An oven box sits inside a wood stove, with flue gas round it. A U-shaped liner forms its floor and two sides. What is missing is whatever closes the box above and behind.

Distances run back from the box's front face and up from its underside.

- The liner is 393 mm wide outside. Its sides are 206.2 mm high and run from 1.5 to 345 mm back. Their top rear corners are chamfered by 1 mm.
- A 1.5 mm front flange ends the box at the front.
- A steel deck lies 208.5 mm up, and the stove's rear wall is 376.5 mm back.
- Trays and food load only the liner.
- The oven works at up to 250 °C. No flue gas may enter it, and its surfaces must wipe clean.
- 2,000 a year.

Top and back are one sheet with a single bend. Two sheets would need a 393 mm seam along the top rear edge, in the corner that is hardest to wipe.

The sheet is 0.8 mm DC01EK, laser cut, bent, welded to the liner and then enamelled with it. This is the enamelling grade: it binds the hydrogen that can flake the enamel off plain DC01 after firing. Nothing stands on it, so it needs no more thickness.

It is 393 mm wide, flush with the liner's outside, and covers the edges of both sides. The seams can then be welded from outside. The top lies on the sides and ends at 207 mm, 1.5 mm under the deck. The back lies against the liner's rear edges, from 345 to 345.8 mm, and runs down to the underside. The bend's inside radius is 0.8 mm, which the liner's chamfered corners clear.

CAD program (OpenSCAD, mm):

```openscad
// Oven back.

$fn = 96;

THIN = 0.8;
SHEET = 1.5;
OVEN_HALF = 196.5;
OVEN_H = 207;
OVEN_DEPTH = 345;
r = THIN;

// Points of a quarter arc about the bend centre, from the back up to the top
function bend(radius) = [
    for (i = [0 : $fn / 4])
        let (a = i * 360 / $fn)
        [OVEN_DEPTH - r + radius * cos(a), OVEN_H - THIN - r + radius * sin(a)]
];

function reversed(points) = [for (i = [len(points) - 1 : -1 : 0]) points[i]];

module profile() {
    polygon(concat(
        [[SHEET, OVEN_H - THIN]],
        reversed(bend(r)),
        [[OVEN_DEPTH, 0], [OVEN_DEPTH + THIN, 0]],
        bend(r + THIN),
        [[SHEET, OVEN_H]]
    ));
}

translate([-OVEN_HALF, 0, 0])
    rotate([90, 0, 90])
        linear_extrude(height = 2 * OVEN_HALF)
            profile();
```
